An air cylinder lifts two locating pins into a pallet before it is worked on. This part joins the pins to the cylinder's moving plate.

Measured from the middle of the plate:
- The plate is 81 long and 30 wide, with M5 threads 18 to each side along its length.
- The pins stand on the same line, 70 to each side, pointing up. Each has a 13 mm flange and below it a 7 mm shank, 8 long, then an M6 thread that ends 19 below the flange. A lock nut 7 high holds it.
- The cylinder pushes with up to 155 N, shared by the pins.
- One pin is round and decides where the pallet stands. The other is relieved on the two sides that face along the line of the pins, and only keeps the pallet from turning. Their spacing must match the pallets' bushes, 140 apart, so it must repeat from machine to machine.
- Stroke 20 mm, about once a minute. 60 a year.

Only the spacing of the pins is critical here, so the part can be a plain bar: 6061 flat, 20 x 10, sawn to 164 mm. The two 7 mm pin seats are reamed in a jig, which gives every bar the same 140 mm spacing.

The thickness follows from the pins. Their shank is 8 mm long, so a 10 mm bar lets the nut clamp on the bar and not on the shank's shoulder. The nut then ends 17 mm below the flange, still on the thread.

Each pin can see 78 N, 29.5 mm beyond the plate's edge. That is 2,300 N mm on a section of 20 x 10² / 6 = 333 mm³, or 7 MPa. Bending is no concern.

The two screws to the plate have 5.5 mm clearance holes, so the pins can be aligned with the pallet before tightening.

The model, in FreeCAD:

```python
"""Pin bar."""

import FreeCAD as App
import Part
from FreeCAD import Vector

CLEAR = {3: 3.4, 4: 4.5, 5: 5.5, 6: 6.6, 8: 9, 10: 11}  # clearance holes, ISO 273
BUSH_Y = (-70, 70)
LOCATOR_HOLES = (-18, 18)


def block(x0, x1, y0, y1, z0, z1):
    return Part.makeBox(x1 - x0, y1 - y0, z1 - z0, Vector(x0, y0, z0))


def holes(d, a, b, at):
    """Cylinders of diameter d from a to b along z, one at each point."""
    return [Part.makeCylinder(d / 2, b - a, Vector(x, y, a)) for x, y in at]


def make_pin_bar():
    bar = block(-10, 10, -82, 82, 0, 10)
    bar = bar.cut(holes(CLEAR[5], 0, 10, [(0, y) for y in LOCATOR_HOLES]))
    bar = bar.cut(holes(7, 0, 10, [(0, y) for y in BUSH_Y]))
    return bar


result = make_pin_bar()
Part.show(result)
```
